A robot's floating bumper hangs from four rubber mounts under the chassis. One arm joins each mount to the bumper; that makes forty arms a year.

- Mount: 15 mm across, with an M4 thread in its flat lower end. This is the datum.
- Bumper: two M4 screws, 20 mm apart, centred 40 mm outward from the mount. They pass up through spacers whose lower ends are level with the mount's.
- Load: up to 40 N up or down at the bumper's end, before fixed stops take over, and 50 N in the arm's own plane.
- The arm is handled whenever the bumper comes off, and the floor below is wet-mopped.

With both seats at the same level the arm can be flat: a laser-cut plate with no bends. I take 3 mm 5052 aluminium, which doesn't rust over wet floors.

It is weakest across the mount's hole, where it is 16.7 mm wide less the 4.5 mm hole. If the mount held the arm level, 40 N at 40 mm would give 1,600 / (12.2 × 3²/6) = 87 MPa there, less than half of yield. Rubber is too soft for that: the bumper holds the arm level, and the full moment falls across its two screws, where 30 mm less two holes gives 1,600 / (21 × 3²/6) = 51 MPa.

The outline widens from 14 mm behind the mount to 32 mm at the bumper, which leaves about 5 mm from the centres of the two screws to the nearest edge. All three holes are 4.5 mm, so a moulded bumper that is slightly out still goes on. The corners are rounded to 5 mm for the hands that reach under there. As the laser leaves them, the edges of both faces could still cut those hands, so they are broken by 0.3 mm all round. That costs the two sections above about 1% of their strength.

CAD program (FreeCAD, mm):

```python
"""Skirt hanger: the arm from a rubber mount out to the bumper, along +y.
The origin is on the mount's axis, in the arm's underside; the mount's lower end lies at z = 3."""

import FreeCAD as App
import Part
from FreeCAD import Vector

HANGER_T = 3
HANGER_PITCH = 20
HANGER_REACH = 40
EDGE_BREAK = 0.3  # round both faces, for the hands that take the bumper off
CLEAR = {3: 3.4, 4: 4.5, 5: 5.5, 6: 6.6, 8: 9}
SIDES = (1, -1)


def grid(pitch, at=(0, 0)):
    """The corners of a hole pattern; two holes if one pitch is 0."""
    return sorted({(at[0] + i * pitch[0] / 2, at[1] + j * pitch[1] / 2) for i in SIDES for j in SIDES})


HANGER_HOLES = grid((HANGER_PITCH, 0), (0, HANGER_REACH))


def holes(shape, points, d):
    """Round holes along z, right through."""
    return shape.cut([Part.makeCylinder(d / 2, HANGER_T + 2, Vector(px, py, -1)) for px, py in points])


x, y = HANGER_PITCH / 2 + 6, HANGER_REACH + 6
outline = Part.makePolygon([Vector(7, -8), Vector(x, y), Vector(-x, y), Vector(-7, -8), Vector(7, -8)])
p = Part.Face(outline).extrude(Vector(0, 0, HANGER_T))
p = p.makeFillet(5, [e for e in p.Edges if abs(e.CenterOfMass.z - HANGER_T / 2) < 0.01])
p = p.makeChamfer(EDGE_BREAK, [e for e in p.Edges if abs(e.CenterOfMass.z - HANGER_T / 2) > 1])
p = holes(p, [(0, 0), *HANGER_HOLES], CLEAR[4])

result = p
Part.show(result)
```
